Joins a small gear motor to the worm of a torch weaver. Datum: the top of the gear case and the worm's axis, z up.

- Case: four M3 threads at ±13.5/±13.5, and a 21 mm bore in which the worm's upper bearing ends at z −2. Its outer ring (inner ring 14.9 mm across) must be held down against 300 N.
- The worm's 12 mm end stands up to z 7. A set screw in its side at z 4 clamps the motor shaft and must be reachable after assembly.
- Motor: 28 mm across; 16 mm pilot, 2 mm high; four M3 threads on a 22 mm circle; shaft 6 mm across and 16 mm long; 0.4 N m. It must sit true to the worm.
- A square tube, 36 mm inside, slips over everything and is fixed through holes at z 4 in two opposite sides.
- Yearly need: 300.

True running comes first, so one piece centres on the bearing's bore and takes the motor's pilot. A spigot of 20.97 mm, 2 mm long, enters the case and also holds the bearing's outer ring down. The 16.03 mm bore through it clears the inner ring and the worm's end.

The worm's end at z 7 and the 2 mm pilot need at least 9 mm, so the plate is 10 mm thick. It is 35.8 mm square, to fill the cover tube.

Screws come from both sides: the motor's from below, before the flange goes on, and the case's from above, outside the 28 mm motor. Each head is sunk 3.5 mm into the plate, which leaves 3 mm between the two depths. M3 threads at z 4 run from two sides to the bore. They fix the cover, and with it off a key reaches the worm's set screw through one. Milled from 6061, tumbled and anodised.

CAD program (build123d, mm):

```python
"""Motor flange."""

import math
from build123d import *

PITCH = {3: 0.5, 4: 0.7, 5: 0.8, 6: 1, 8: 1.25, 10: 2, 20: 1}  # ISO 261 coarse, except 10 x 2 and 20 x 1
TAP_DRILL = {3: 2.5, 4: 3.3, 5: 4.2, 6: 5, 8: 6.8, 10: 8, 20: 19}
CLEAR = {3: 3.4, 4: 4.5, 5: 5.5, 6: 6.6, 8: 9}  # ISO 273 medium
HEAD_BORE = {3: 6.5, 4: 8, 5: 10, 6: 11}  # counterbores for ISO 4762
LEAD_IN = 0.4  # chamfer on bores and shaft ends
RUN = 0.03  # play of a running fit: it comes off a made shaft, or onto the bore for a bought one
B6801 = (12, 14.9, 21, 5)
CASE_W = 40
CASE_Z = (-24, 28)
FLANGE_SPIGOT = 2
FLANGE_T, FLANGE_SCREWS, WORM_SCREW_Z = 10, 27, 32
SMALL_PILOT = 16
SMALL_PCD = 22
TUBE_WALL = 2
X = Vector(1, 0, 0)
Z = Vector(0, 0, 1)
DOWN = (Align.CENTER, Align.CENTER, Align.MAX)


def at(way, point, x_dir=None):
    """A place whose z axis points that way."""
    return Location(Plane(point, x_dir=x_dir, z_dir=way))


def facing(way, *points):
    return [at(way, point) for point in points]


def both(size):
    return -size / 2, size / 2


def grid(a, b):
    return [(p, q) for p in both(a) for q in both(b)]


def circle_of(d, count, start=45):
    return [(d / 2 * math.cos(a), d / 2 * math.sin(a)) for a in (math.radians(start + 360 * k / count) for k in range(count))]


def drilled(places, d, depth):
    with Locations(*places):
        Cylinder(d / 2, depth, align=DOWN, mode=Mode.SUBTRACT)


def sunk(places, d, top):
    """A 90 degree countersink from top down to d."""
    with Locations(*places):
        Cone(d / 2, top / 2, (top - d) / 2, align=DOWN, mode=Mode.SUBTRACT)


def seat(places, d, depth):
    """A reamed or bored hole with a lead-in."""
    drilled(places, d, depth)
    sunk(places, d, d + 2 * LEAD_IN)


def tapped(places, m, depth, blind=True):
    drilled(places, m, depth)
    if blind:
        drilled(places, TAP_DRILL[m], depth + 3 * PITCH[m])


def counterbored(places, m, depth, sink):
    drilled(places, CLEAR[m], depth)
    drilled(places, HEAD_BORE[m], sink)


FLANGE_HOLES, FLANGE_SINK = grid(FLANGE_SCREWS, FLANGE_SCREWS), 3.5
FLANGE_W = CASE_W - 2 * TUBE_WALL - 0.2

with BuildPart() as flange:
    with BuildSketch():
        RectangleRounded(FLANGE_W, FLANGE_W, 2)
    extrude(amount=FLANGE_T)
    Cylinder((B6801[2] - RUN) / 2, FLANGE_SPIGOT, align=DOWN)  # centres the motor on the worm's bearing
    seat(facing(Z, (0, 0, FLANGE_T)) + facing(-Z, (0, 0, -FLANGE_SPIGOT)), SMALL_PILOT + RUN, FLANGE_T + FLANGE_SPIGOT)
    counterbored(facing(-Z, *[(x, y, -FLANGE_SPIGOT) for x, y in circle_of(SMALL_PCD, 4)]), 3, FLANGE_T + FLANGE_SPIGOT, FLANGE_SINK + FLANGE_SPIGOT)
    counterbored(facing(Z, *[(x, y, FLANGE_T) for x, y in FLANGE_HOLES]), 3, FLANGE_T, FLANGE_SINK)
    tapped([at(X * side, (side * FLANGE_W / 2, 0, WORM_SCREW_Z - CASE_Z[1])) for side in (-1, 1)], 3, FLANGE_W / 2, blind=False)

result = flange.part
```
